The moving end of a drag chain has to be held behind a robot's vertical unit. The weight of chain and leads is small, under 5 N, but a technician may lean on the chain's outer edge with 50 N.

Measure x from the unit's middle, y backwards from its hood, and z from the chain's underside. The chain's end piece lies at x −47 to −12 and y 4.5 to 42.5, with its hinge at x −37. Its floor has two M4 countersunk holes at x −20, y 15.5 and 31.5, reached from above only. Behind the hood's sheet there are M3 threads at x −31 and −12, z −22.6. The unit moves at up to 0.8 m/s in workshop air. One per machine, 300 machines a year.

A shelf under the chain and a leg down the hood make a simple angle, cut by laser from 304 sheet and folded once. It is 31 mm wide and needs no coating.

The leaning hand sets the thickness. 50 N at 42.5 mm is 2.1 N m, and the weakest section is the leg at its two 3.4 mm screw holes, where 24.2 mm of width is left. With 2 mm sheet the stress there is about 130 MPa. With 1.5 mm it would be about 235 MPa, and the bracket would stay bent.

The shelf ends at y = 42.5, level with the chain's outer edge, so both side walls of the end piece are carried. Its screws come from above and nobody can hold a nut beneath, so two M4 clinch nuts are pressed into the shelf from below. They must be the hardened kind made for stainless sheet, as ordinary ones are too soft to bite into 304 and would turn or drop out. The leg goes 6 mm past the M3 screws, and that lower edge props it against the hood.

The shelf's two rear corners are rounded to 3 mm and all edges are deburred. The corner at x = −6 stands 6 mm past the chain's end piece, where at 0.8 m/s a square one could cut a hand.

The model, in FreeCAD:

```python
"""Chain bracket. Carries the chain's moving end; z = 0 lies under that, and y = 0 on the Z hood"""

import math
import FreeCAD as App
import Part
from FreeCAD import Vector

CLEARANCE = {3: 3.4, 4: 4.5, 5: 5.5, 6: 6.6, 8: 9}
CLINCH = {3: (4.2, 6.3, 1.5), 4: (5.4, 7.9, 2)}  # a clinch nut's hole, body and height
COLUMN_TOP = 613
BEAM_SEAT = 492.5
X_HEAD = 253
X_CHEEK_TOP = 31.5
SHEET_T = 1.5
LINK_PITCH = 25
LINK_W = 38
LINK_H = 20
LINK_BEND = 30
LINKS_LYING, LINKS_BENT, LINKS_ABOVE = 15, 6, 12
CHAIN_X, CHAIN_Y, CHAIN_SCREWS = 291, 586, [(17, -8), (17, 8)]  # the fixed end's pin, and screws from an end's pin
CHAIN_SHEET = 2
CHAIN_LOW = COLUMN_TOP + CHAIN_SHEET + LINK_H / 2
CHAIN_HIGH = CHAIN_LOW + sum(LINK_PITCH * math.sin(math.radians(LINK_BEND * (k + 0.5))) for k in range(LINKS_BENT))
CHAIN_END_X = CHAIN_X - LINK_PITCH * (LINKS_LYING - LINKS_ABOVE)
Z_BACK, Z_FOOT = BEAM_SEAT - X_CHEEK_TOP, 413
Z_MOTOR_FACE = 272
SHELF_T = 8
SHELF_D = 100
Z_BACK_SCREWS = (-31, -12, 42)
SHELF_ROW = Z_MOTOR_FACE + SHELF_T / 2
BRACKET_DROP = CHAIN_HIGH - LINK_H / 2 - Z_FOOT - SHELF_ROW


def folded(x, rear, bottom, t):
    """The section of a sheet with a shelf and a front flange, bent with an inside radius of one thickness."""
    s = math.sqrt(0.5)
    bend = Vector(x, 2 * t, -2 * t)
    a, b = Vector(x, rear, 0), Vector(x, 2 * t, 0)
    c, d = Vector(x, 0, -2 * t), Vector(x, 0, bottom)
    e, f = Vector(x, t, bottom), Vector(x, t, -2 * t)
    g, h = Vector(x, 2 * t, -t), Vector(x, rear, -t)
    outside = Part.Arc(b, bend + Vector(0, -s, s) * (2 * t), c)
    inside = Part.Arc(f, bend + Vector(0, -s, s) * t, g)
    edges = [
        Part.LineSegment(a, b), outside, Part.LineSegment(c, d), Part.LineSegment(d, e),
        Part.LineSegment(e, f), inside, Part.LineSegment(g, h), Part.LineSegment(h, a),
    ]
    return Part.Face(Part.Wire([edge.toShape() for edge in edges]))


t, middle = CHAIN_SHEET, CHAIN_Y - Z_BACK - SHELF_D - SHEET_T
rear = middle + LINK_W / 2
bracket = folded(-37, rear, -BRACKET_DROP - 6, t).extrude(Vector(31, 0, 0))

corners = [e for e in bracket.Edges if abs(e.CenterOfMass.y - rear) < 1e-4 and abs(e.Length - t) < 1e-4]
bracket = bracket.makeFillet(3, corners)  # the shelf's rear corners, safe for hands; all edges are deburred

holes = [
    Part.makeCylinder(CLEARANCE[3] / 2, t + 2, Vector(x, -1, -BRACKET_DROP), Vector(0, 1, 0))
    for x in Z_BACK_SCREWS[:2]
]
holes += [
    Part.makeCylinder(CLINCH[4][0] / 2, t + 2, Vector(CHAIN_END_X - X_HEAD + u, middle + v, -t - 1))
    for u, v in CHAIN_SCREWS
]  # hardened nuts, made for stainless sheet

result = bracket.cut(holes)
Part.show(result)
```
